A shelf with a motor-driven beam on it hangs from a lift carriage. Design the upright piece between carriage and shelf.

- Datum: the carriage's front face is x = 0, its middle y = 0, its underside z = 0.
- The carriage has M6 threads at y = ±40, z = 20 and 58.
- The shelf's underside lies at z = 74. It is 150 mm wide and has holes for M4 screws at x = 6, y = ±42.
- Two ribs, 8 mm thick, stand in front at y = ±68 and support the shelf. Their rear edges have M4 threads at z = 20 and 52.
- The rear face must lie flat on the carriage.
- Load: about 110 N, with moments of 33 N m sideways and 16 N m forward.
- A dusty workshop. We need 200 a year.

With the shelf's screws 6 mm from the carriage, a 12 mm plate puts their M4 threads in the middle of its top edge. It is 150 wide, like the shelf, and 68 high.

Four 6.6 mm holes take the M6 screws. They sit 44 mm from their common centre, so 33 N m gives each about 190 N sideways, which friction between plate and carriage carries. The top threads are 9 mm deep; their drill points end just above the M6 holes.

The ribs' screws come from behind, and the rear face must lie flat, so their four holes are countersunk there.

6061-T6 plate is milled in two set-ups, the edge threads are tapped in a jig, and the piece is anodised. No die or mould would pay for a plain rectangle at 200 a year.

CAD program (CadQuery, mm):

```python
"""Bracket plate; z counts from its own underside, which lies 6 mm above the carriage's."""

import cadquery as cq

PITCH = {3: 0.5, 4: 0.7, 5: 0.8, 6: 1, 8: 1.25}
TAP_DRILL = {3: 2.5, 4: 3.3, 5: 4.2, 6: 5, 8: 6.8}
CLEAR = {3: 3.4, 4: 4.5, 5: 5.5, 6: 6.6, 8: 9}
SINK = {3: 6.8, 4: 9.1, 5: 11.3, 6: 13.5}  # for ISO 10642 heads
BRACKET_L = 150
BRACKET_T = 12
BRACKET_Z, BRACKET_H = 6, 68
BRACKET_BOLTS = [(s * 40, z) for s in (-1, 1) for z in (20, 58)]
SHELF_BOLTS_Y = (-42, 42)
GUSSET_Y = 68
GUSSET_BACK_BOLTS = (14, 46)
SIDES = (-1, 1)


def tapped(size, deep):
    """A blind thread, drilled three pitches deeper."""
    core = TAP_DRILL[size] / 2
    floor = deep + 3 * PITCH[size]
    return (
        cq.Workplane("XZ")
        .polyline([
            (0, 0),
            (size / 2, 0),
            (size / 2, -deep),
            (core, -deep),
            (core, -floor),
            (0, -floor - 0.6 * core),
        ])
        .close()
        .revolve(360, (0, 0), (0, 1))
    )


plate = (
    cq.Workplane("XY")
    .box(BRACKET_T, BRACKET_L, BRACKET_H, centered=(False, True, False))
    .copyWorkplane(cq.Workplane("YZ", origin=(BRACKET_T, 0, 0)))
    .pushPoints([(y, z - BRACKET_Z) for y, z in BRACKET_BOLTS])
    .hole(CLEAR[6])
    .copyWorkplane(cq.Workplane("ZY"))
    .pushPoints([(z, s * GUSSET_Y) for s in SIDES for z in GUSSET_BACK_BOLTS])
    .cskHole(CLEAR[4], SINK[4], 90)
)
for y in SHELF_BOLTS_Y:
    plate = plate.cut(tapped(4, 9).translate((BRACKET_T / 2, y, BRACKET_H)))

result = plate
```
